Please design the backbone of one ball-screw axis; we need 900 a year. Measure from its back face, its centre line and its motor end.

A motor plate and an end plate close the ends, 220 mm apart. Each takes two M4 at ±10, height 10, and two 3 mm dowels at ±16, height 16.8. The end plate also holds the screw's far bearing, at height 43, which pulls it away from the beam with up to 700 N. A 12 mm guide rail, 170 long, sits at height 17.5 with its middle at 134. Its seven M3 screws, 25 apart, go into an 8 × 5 steel strip whose top is at height 15. A bearing support 40 wide stands at height 20, on two M4 at ±10, 30 from the motor end, and two 3 mm dowels at ±16, 40 from it. It brings 700 N of thrust, 23 mm above that face.

The back must take M4 nuts or 7 × 3 tapped strips anywhere along two lines at ±10, and a 4.44 mm wide key in either line. Sensors may go on the sides. Indoor use.

At 900 a year I need 198 m of one section, which justifies an extrusion die. The profile in 6063 gives the two back slots, one slot in each side, the strip's slot and the cores for the end screws in one go.

An extruded face isn't true enough for a rail or a key. So the section comes 0.2 mm too high and is milled to 20, and the back mouths come 4.1 mm wide and are milled to 4.5. The rail seat is 12.1 wide, 1 mm below the channel floor, so the rail can be pushed against one flank. It leaves 2.5 mm lips over the strip.

The support's dowel holes are cut in the same set-up as the rail seat, and the end plate's are set out from that seat's floor and flank. Together they keep the screw in line with the rail. Its two M4 threads start from spot faces at the seat's height and run down to height 9. They break into the end screws' cores at height 11.65, so the full thread is 5.8 mm long, nearly 1.5 diameters. The finish is clear anodising.

The model, in build123d:

```python
"""Beam."""

from build123d import *

TAP_DRILL = {3: 2.5, 4: 3.3}
DOWEL_HOLE_D = 3.03
DOWEL_HOLE_DEPTH = 4.5
WIDTH = 40
PLATE_T = 8
BEAM_L, BEAM_H, BEAM_R = 220, 20, 1
SLOT_X, SLOT_OPEN = 10, 4.5
BEAM_STOCK = 0.2  # milled off the top and off the lips of the back slots
BACK_LIP, SIDE_LIP, RAIL_LIP = 2, 1.5, 2.5
SLOT_W, SLOT_H, TIP_ROOM = 7.3, 3.5, 0.4  # takes ISO 4032 M4 nuts, with a groove for the screw's tip
PORTS = [(s * SLOT_X, BEAM_H / 2) for s in (-1, 1)]
PORT_THREAD = 14
DOWELS = [(s * 16, 16.8) for s in (-1, 1)]
CHANNEL_TOP_W, CHANNEL_FLOOR_W, CHANNEL_FLOOR = 25, 18, 18.5
SEAT_H = 17.5  # milled seat of the rail
STRIP_OPEN, STRIP_SLOT_W, STRIP_SLOT_H = 4.4, 8.4, 5.4
VOID_W, VOID_H, VOID_Y = 8.4, 5, 4.8
CENTRE_LINE = 0.4
SPOT_D, SUPPORT_THREAD_END = 6, 9
RAIL_W = 12
GUIDE_PLAY = 0.1  # all on one side: the rail is pushed against the +X flank of its seat while it is tightened
SEAT_W = RAIL_W + GUIDE_PLAY
STRIP_TOP = SEAT_H - RAIL_LIP
SUPPORT_Z = 36
FOOT_L = 12
SUPPORT_SCREW_Z = SUPPORT_Z - FOOT_L / 2
SUPPORT_DOWELS = [(s * 16, PLATE_T / 2) for s in (-1, 1)]  # under the bearing support; they take its thrust


def top(y):
    """The plane at height y that faces +Y; plan() gives points on it."""
    return Plane(origin=(0, y, 0), x_dir=(1, 0, 0), z_dir=(0, 1, 0))


def plan(points):
    return [(x, -z) for x, z in points]


def beam_section():
    """The extrusion: four nut slots, the rail's channel and slot, two screw ports and a void."""
    backs = [Location((s * SLOT_X, 0)) for s in (-1, 1)]
    sides = [Location((s * WIDTH / 2, BEAM_H / 2), 90 * s) for s in (-1, 1)]
    upward, height = (Align.CENTER, Align.MIN), BEAM_H + BEAM_STOCK
    with BuildSketch() as section:
        RectangleRounded(WIDTH, height, BEAM_R, align=upward)
        for mouths, opening, lip in ((backs, SLOT_OPEN - 2 * BEAM_STOCK, BACK_LIP), (sides, SLOT_OPEN, SIDE_LIP)):
            with Locations(*mouths):
                Rectangle(opening, 2 * lip, mode=Mode.SUBTRACT)
                with Locations((0, lip)):
                    RectangleRounded(SLOT_W, SLOT_H, 0.4, align=upward, mode=Mode.SUBTRACT)
                    Rectangle(SLOT_OPEN, SLOT_H + TIP_ROOM, align=upward, mode=Mode.SUBTRACT)
        Polygon((-CHANNEL_TOP_W / 2, height), (-CHANNEL_FLOOR_W / 2, CHANNEL_FLOOR), (CHANNEL_FLOOR_W / 2, CHANNEL_FLOOR),
                (CHANNEL_TOP_W / 2, height), align=None, mode=Mode.SUBTRACT)
        with Locations((0, STRIP_TOP - STRIP_SLOT_H)):
            RectangleRounded(STRIP_SLOT_W, STRIP_SLOT_H, 0.4, align=upward, mode=Mode.SUBTRACT)
            Rectangle(STRIP_OPEN, BEAM_H, align=upward, mode=Mode.SUBTRACT)
        Polygon((-CENTRE_LINE, 0), (CENTRE_LINE, 0), (0, CENTRE_LINE), align=None, mode=Mode.SUBTRACT)
        with Locations((0, VOID_Y)):
            RectangleRounded(VOID_W, VOID_H, 1, mode=Mode.SUBTRACT)
        with Locations(*PORTS):
            Circle(TAP_DRILL[4] / 2, mode=Mode.SUBTRACT)
    return section.sketch


with BuildPart() as beam:
    extrude(beam_section(), BEAM_L)
    # The top and the mouths of the back slots are milled true
    split(bisect_by=top(BEAM_H), keep=Keep.BOTTOM)
    with Locations(*[(s * SLOT_X, 0, 0) for s in (-1, 1)]):
        Box(SLOT_OPEN, BACK_LIP, BEAM_L, align=(Align.CENTER, Align.MIN, Align.MIN), mode=Mode.SUBTRACT)
    # Rail seat, and spot faces for the support's screws
    feet = plan([(s * SLOT_X, SUPPORT_SCREW_Z) for s in (-1, 1)])
    with BuildSketch(top(SEAT_H)):
        with Locations((RAIL_W / 2, 0)):
            Rectangle(SEAT_W, BEAM_L, align=Align.MAX)
        with Locations(*feet):
            Circle(SPOT_D / 2)
    extrude(amount=BEAM_H - SEAT_H, mode=Mode.SUBTRACT)
    with Locations(top(SEAT_H)), Locations(*feet):
        Hole(2, SEAT_H - SUPPORT_THREAD_END)
    with Locations(top(BEAM_H)), Locations(*plan([(x, SUPPORT_Z + z) for x, z in SUPPORT_DOWELS])):
        Hole(DOWEL_HOLE_D / 2, DOWEL_HOLE_DEPTH)
    # Both ends: M4 in the ports, and dowel holes
    with Locations((0, 0, 0), (0, 0, BEAM_L)):
        with Locations(*PORTS):
            Hole(2, PORT_THREAD)
        with Locations(*DOWELS):
            Hole(DOWEL_HOLE_D / 2, DOWEL_HOLE_DEPTH)

result = beam.part
```
